- A slide-in floor and back panel that brings the mains inlet, supply and control board of a bench instrument out for service.
- Datum: x from the centre, y back from the base's front, z from the bench.
- It runs on two rails, tops at z 24, inner edges at x ±166, through an opening 348 mm wide and up to z 65 in the back wall (y 360). M4 threads there at x ±189, z 48.
- On the floor: supply 97 x 159 x 30 at (-105, 190), M3 threads 78 apart in y; board at (80, 304), M3 fixings 150 x 90; three M4 earth studs at x -90, -60, -30, y 300.
- Under it: a 1.2 kg steel bar, 320 x 40 x 12, M5 threads at (±60, 336). It must pass between the base's rear feet, 50 across and 22 high, at (±181, 335).
- In the panel, at z 48: C14 inlet, body 46.5 x 27, screws 60 apart, at x -110; M12 glands at x -52 and -24. USB socket at x 135, z 42.
- About 15 W of heat, no fan.
- 1,000 a year.

One bend makes both floor and panel, so 2 mm steel from laser and brake is enough, powder coated with the earth points masked.

The floor is 344 mm wide: 2 mm clear of the opening on each side, and resting 6 mm on each rail. The panel is wider, 400 mm, and rises to z 71. It laps the opening by 26 mm at the sides and 6 mm above, which stops the slide and closes the bay. Two screws then hold everything.

The heavy bar hangs close to the bend, where the upright panel stiffens the floor. At the brief's 320 mm it doesn't fit: the rear feet leave 312 mm between them, so it hits each foot by 4 mm and the chassis can't slide home. The bar's designer is therefore asked to make it 255 x 40 x 15 mm, which weighs the same 1.2 kg and clears each foot by 28 mm. Its threads stay where they are, so the two holes in this floor suit it.

Air comes in through eleven 4 mm slots in the floor and leaves through ten in the panel. The floor slots end 15 mm in front of the supply, so nothing that burns in it can drop straight through to the bench.

The inlet and board screw into pressed-in fasteners, so no loose nuts are needed behind them.

The model, in build123d:

```python
"""Chassis. Floor and back panel of the electrics; it slides on the base's two rails"""

from build123d import *

def pairs(x, *others):
    """Places on both sides of the middle."""
    return [(side * x, other) for other in others for side in (-1, 1)]


SHEET = 1.5
BASE = 2
M3 = 3.4
M5 = 5.5
CLINCH = {3: 4.2, 4: 5.4, 6: 8.7}  # holes of clinch nuts and standoffs
FOOT_H = 22
BACK_Y = 360
CHASSIS_X = 172
CHASSIS_Z = FOOT_H + BASE
CHASSIS_FRONT = 6
PANEL_X = 200
PANEL_TOP = 71
CHASSIS_FLOOR, PANEL_Y, PANEL_SCREWS = CHASSIS_Z + BASE, BACK_Y + BASE, pairs(189, 48)
SUPPLY_AT = (-105, 190)
SUPPLY_PITCH = 78
INLET_AT, INLET_HOLE, INLET_PITCH = (-110, 48), (47.5, 28), 60  # IEC 60320 C14
GLANDS, GLAND_HOLE = [(-52, 48), (-24, 48)], 12.2
EARTHS = [(x, 300) for x in (-90, -60, -30)]  # studs for the inlet, the supply and the drawer
WEIGHT_Y = 336
WEIGHT_SCREWS = pairs(60, WEIGHT_Y)
BOARD_AT = (80, 304)
BOARD_Z = CHASSIS_Z + 10
BOARD_HOLES = pairs(75, -45, 45)
PLUGS = {"supply": (-62, -41), "ballasts": (-40, -41), "interlock": (-12, -43), "epi": (6, -43), "white": (21, -43), "keypad": (42, -42), "camera": (-73, 8), "lens": (-73, 26), "usb": (55, 38)}


def upright(y):
    """A sketch plane across the product at depth y: (x, z), facing the user."""
    return Plane.XZ.offset(-y)


def holes(plane, points, d, depth):
    """Round holes that reach depth to both sides of a plane."""
    with BuildPart() as p:
        with Locations(plane), Locations(*points):
            Cylinder(d / 2, 2 * depth)
    return p.part


def rounded(corners, both=False):
    """A polygon from corners (x, y, radius); both: with their mirror images."""
    corners = [*corners, *[(-x, y, r) for x, y, r in corners[::-1] if both]]
    with BuildSketch() as s:
        Polygon(*[c[:2] for c in corners], align=None)
        for x, y, r in corners:
            if r:
                fillet(s.vertices().sort_by_distance((x, y))[0], r)
    return s.sketch.face()


def folded(points, thickness=SHEET):
    """The section of a bent sheet about its middle line."""
    with BuildSketch() as s:
        with BuildLine():
            FilletPolyline(*points, radius=1.5 * thickness)
        trace(line_width=thickness)
    return s.sketch


def about(centre, points):
    return [(centre[0] + x, centre[1] + y) for x, y in points]


SUPPLY_SCREWS = about(SUPPLY_AT, [(0, -SUPPLY_PITCH / 2), (0, SUPPLY_PITCH / 2)])
INLET_SCREWS = about(INLET_AT, pairs(INLET_PITCH / 2, 0))

mid, floor, back = BASE / 2, Plane.XY.offset(CHASSIS_Z), upright(PANEL_Y)
with BuildPart() as p:
    with BuildSketch(Plane.YZ):
        add(folded([(CHASSIS_FRONT, CHASSIS_Z + mid), (BACK_Y + mid, CHASSIS_Z + mid), (BACK_Y + mid, PANEL_TOP)], BASE))
    extrude(amount=CHASSIS_X, both=True)
    with BuildSketch(back):
        add(rounded([(PANEL_X, CHASSIS_FLOOR + 2 * BASE, 3), (PANEL_X, PANEL_TOP, 3)], both=True))
    extrude(amount=BASE)
    for plane, points, d in ((floor, SUPPLY_SCREWS, M3), (floor, about(BOARD_AT, BOARD_HOLES), CLINCH[3]), (floor, EARTHS, 4), (floor, WEIGHT_SCREWS, M5),
                             (back, GLANDS, GLAND_HOLE), (back, INLET_SCREWS, CLINCH[3]), (back, PANEL_SCREWS, M5)):
        add(holes(plane, points, d, BASE), mode=Mode.SUBTRACT)
    with BuildSketch(floor), Locations((SUPPLY_AT[0] + 20, 70)), GridLocations(12, 0, 11, 1):  # air inlets, clear of what could burn
        SlotOverall(50, 4, rotation=90)
    extrude(amount=BASE, mode=Mode.SUBTRACT)
    with BuildSketch(back):  # mains inlet, USB socket and air outlets
        with Locations(INLET_AT):
            RectangleRounded(*INLET_HOLE, 1)
        with Locations((BOARD_AT[0] + PLUGS["usb"][0], BOARD_Z + 8)):
            RectangleRounded(18, 16, 1)
        with Locations((55, 48)), GridLocations(10, 0, 10, 1):
            SlotOverall(26, 4, rotation=90)
    extrude(amount=BASE, mode=Mode.SUBTRACT)

result = p.part
```
